- Clear cockpit cover of a model aerobatic aircraft. It is part of a hatch that is lifted off by hand to reach the radio.
- Datum: the flat deck plane, at the front edge of the hatch opening. The opening is 384 mm long.
- Front neighbour: a deck 206 mm wide and about 44 mm high, with a nearly flat top and full shoulders.
- Rear neighbour, at 384 mm: a rounded deck 176 mm wide and 122 mm high.
- The fuselage sides are parallel for the first 140 mm, then curve gently inwards.
- The lower edge fits round a flat frame, 3 mm thick, lying on the deck plane.
- Outer surfaces should run on from both decks, and it should look like a cockpit.
- Slipstream, sunlight, handling; as light as possible.
- 150 a year.

A clear, double-curved shell at this number points to vacuum forming. I choose PETG, which is tough enough for handling, and form 0.8 mm sheet that thins to about 0.5 mm.

The section changes along the length. It starts 42 mm high with full shoulders, within 2 mm of the front deck's top, then climbs to 130 mm about 318 mm back and settles to 122 mm with the rear deck's rounder shape. At every station it is widest at the deck plane. The steepest walls, at the front, still lean in by about 4°, so the shell lifts off its tool without an undercut.

Both ends are open, because the neighbouring decks close them, and the shell stops 0.5 mm short of each. The lower edge is trimmed in one flat plane and glued round the frame, which gives the thin wall its stiffness.

The model, in CadQuery:

```python
"""Canopy. x runs forward and z up; the front edge of the hatch opening is at x = -172 and the deck plane at z = 160."""

from math import asin, atan, cos, sin, tan
import cadquery as cq

GLUE = 0.1
HALF = 103
TAIL_HALF = 8.1
KNEE = -440
KNEE_R = 2000
TAIL = -1177
TOP = 160
HATCH_FRONT, HATCH_REAR = -172, -556  # ends of the hatch opening
CANOPY_ROWS = [(HATCH_FRONT - 0.5, 42, 0.97), (-220, 42, 0.97), (-270, 43, 0.97), (-320, 52, 0.85), (-370, 88, 0.6), (-425, 121, 0.6), (-490, 130, 0.6),
               (HATCH_REAR + 0.5, 122, 0.6)]  # x, height, fullness
CANOPY_WALL = 0.5


def side_at(x):
    """Distance from the middle to the fuselage's left side."""
    taper = atan((HALF - TAIL_HALF) / (KNEE - TAIL))
    run = max(KNEE + KNEE_R * tan(taper / 2) - x, 0)
    turn = min(asin(run / KNEE_R), taper)
    return HALF - KNEE_R * (1 - cos(turn)) - (run - KNEE_R * sin(turn)) * tan(turn)


def hood(x, height, fullness, inset=0):
    """Section of the canopy."""
    half, top = side_at(x) - inset, TOP + height - inset
    outline = (
        cq.Workplane("YZ", origin=(x, 0, 0))
        .bezier([(half, TOP), (half * fullness, top), (0, top)])
        .bezier([(0, top), (-half * fullness, top), (-half, TOP)])
        .close()
        .val()
    )
    # clean joins the two curves into one smooth edge
    return cq.Face.makeFromWires(outline).clean().outerWire()


def hooded(rows, inset=0):
    return cq.Workplane(obj=cq.Solid.makeLoft([hood(*row, inset=inset) for row in rows]))


rows = CANOPY_ROWS
wall = CANOPY_WALL

glue_gap = (
    cq.Workplane("XY", origin=((HATCH_FRONT + HATCH_REAR) / 2, 0, TOP + GLUE))
    .rect(HATCH_FRONT - HATCH_REAR + 10, 2 * HALF + 10)
    .extrude(-1)
)

result = hooded(rows).cut(hooded(rows, wall)).cut(glue_gap)
```
